- Clamps a cable sleeve against the inside of a hollow robot arm, so that the moving loop outside can't drag it.
- Sleeve: 31 mm across, soft, lying along the wall.
- Wall: 9 mm thick and flat inside. Two clearance holes for M4, 68 mm apart, one on each side of the sleeve.
- The screws come from outside. Inside, only a finger reaches the place through a side opening, so no spanner and no loose nuts.
- The cavity is 64 mm deep.
- It hangs on one screw while the sleeve is pulled in, then the second screw closes it.
- Two per robot, 1,600 a year.

Nothing can be held inside the arm, so the saddle carries its own threads. That sets the thickness: 4 mm steel gives an M4 four millimetres of thread. The strip is cut by laser, tapped and bent four times into a hat.

Inside the hat is 31.8 mm wide, so the sleeve has 0.8 mm of room across and slips through lengthwise while the saddle hangs loose. It can't go in sideways, as the hat's open side faces the wall. From the wall to the hat's floor there are 30.4 mm. Closing the screws thus squeezes the 31 mm sleeve by 0.6 mm, which grips it without crushing the cables.

The strip is 16 mm wide and 78 mm long over its ears, small enough to guide in with a finger. Bends have a 4 mm inside radius and the ends are rounded by 2 mm. It stands 34.4 mm off the wall, a little over half the cavity's depth.

The model, in CadQuery:

```python
"""Saddle."""

import cadquery as cq

CONDUIT_D = 31
SADDLE_SPAN = 68
SADDLE_DEPTH = 30.4
SADDLE_T = 4
STRAP_CORNER = 2


def hat(span, width, depth, t):
    """The side outline of a saddle with its ears on z = 0."""
    half = [
        (width / 2, depth),
        (width / 2, 0),
        (span / 2 + 5, 0),
        (span / 2 + 5, t),
        (width / 2 + t, t),
        (width / 2 + t, depth + t),
    ]
    return half + [(-x, z) for x, z in half[::-1]]


SADDLE_LINE, SADDLE_W = hat(SADDLE_SPAN, CONDUIT_D + 0.8, SADDLE_DEPTH, SADDLE_T), 16

saddle = cq.Workplane("XZ").polyline(SADDLE_LINE).close().extrude(SADDLE_W / 2, both=True)

# the inner bend radius is one thickness
saddle = (
    saddle.edges("|Y and (not <Z) and (not >Z)")
    .filter(lambda e: abs(e.Center().x) < SADDLE_SPAN / 2)
    .fillet(SADDLE_T)
)
saddle = (
    saddle.edges("|Y and (<Z or >Z)")
    .filter(lambda e: abs(e.Center().x) < SADDLE_SPAN / 2)
    .fillet(2 * SADDLE_T)
)

# ear corners
saddle = saddle.edges("|Z and (<X or >X)").fillet(STRAP_CORNER)

saddle = (
    saddle.copyWorkplane(cq.Workplane("XY", origin=(0, 0, SADDLE_T)))
    .pushPoints([(-SADDLE_SPAN / 2, 0), (SADDLE_SPAN / 2, 0)])
    .hole(4)
)

result = saddle
```
